Four lifting points let a crane pick up an empty 2,750 kg cart, and since a stiff frame may hang on only two, each must hold 13.5 kN. The lug sits in a side channel: from the web's outer face and the top of the lower flange, the space is 66 mm deep and 182 mm high, the skirt's outer face is 71 mm out and the deck edge 86 mm out. A shackle with a pin of up to 35 mm reaches it through a skirt opening 220 mm wide, which starts 81 mm up; nothing may project past the deck edge, and 160 lugs are made a year.

The eye must be reachable from outside yet stay under the deck edge. I put its centre 43 mm out and 135 mm up. With a 40 mm outer radius it ends 83 mm out, 3 mm inside the deck edge, and its lowest point is 14 mm above the bottom of the opening.

The lug is 20 mm S235 plate, laser-cut in one piece. Its 40 mm hole leaves 20 mm of metal at the outer side. Two such sections alone would see 13,500 / (2 × 20 × 20) = 17 MPa.

The body is 60 x 182 mm and fills the channel from flange to flange, so the pull enters the beam along web and both flanges. It stops 6 mm inside the flange tips, which leaves room for fillet welds. Two 10 mm corner cuts clear the channel's inner roots.

The model, in build123d:

```python
"""Lifting lug. Fills the outer beam between its flanges; the eye stands in the skirt's recess, under the deck's unbroken edge, where slings take edge guards."""

from build123d import *

DECK_W = 2000
DECK_T = 8
DECK_TOP = 550
UNDER = DECK_TOP - DECK_T
OVERHANG = 15
SKIRT_T = 5
SKIRT_X = DECK_W / 2 - OVERHANG
LUG_T, LUG_EYE, LUG_R, LUG_X, LUG_Z = 20, 40, 40, 957, 486
BEAM_H, BEAM_W, BEAM_T = 200, 75, 9
BEAM_LOW = UNDER - BEAM_H
OUTER_X = SKIRT_X - SKIRT_T - BEAM_W

eye = (LUG_X - OUTER_X - BEAM_T, LUG_Z - BEAM_LOW - BEAM_T)
with BuildPart() as lug:
    with BuildSketch() as outline:
        Rectangle(BEAM_W - BEAM_T - 6, BEAM_H - 2 * BEAM_T, align=Align.MIN)
        chamfer(outline.vertices().group_by(Axis.X)[0], 10)
        with Locations(eye):
            Circle(LUG_R)
            Circle(LUG_EYE / 2, mode=Mode.SUBTRACT)
    extrude(amount=LUG_T)

result = lug.part
```
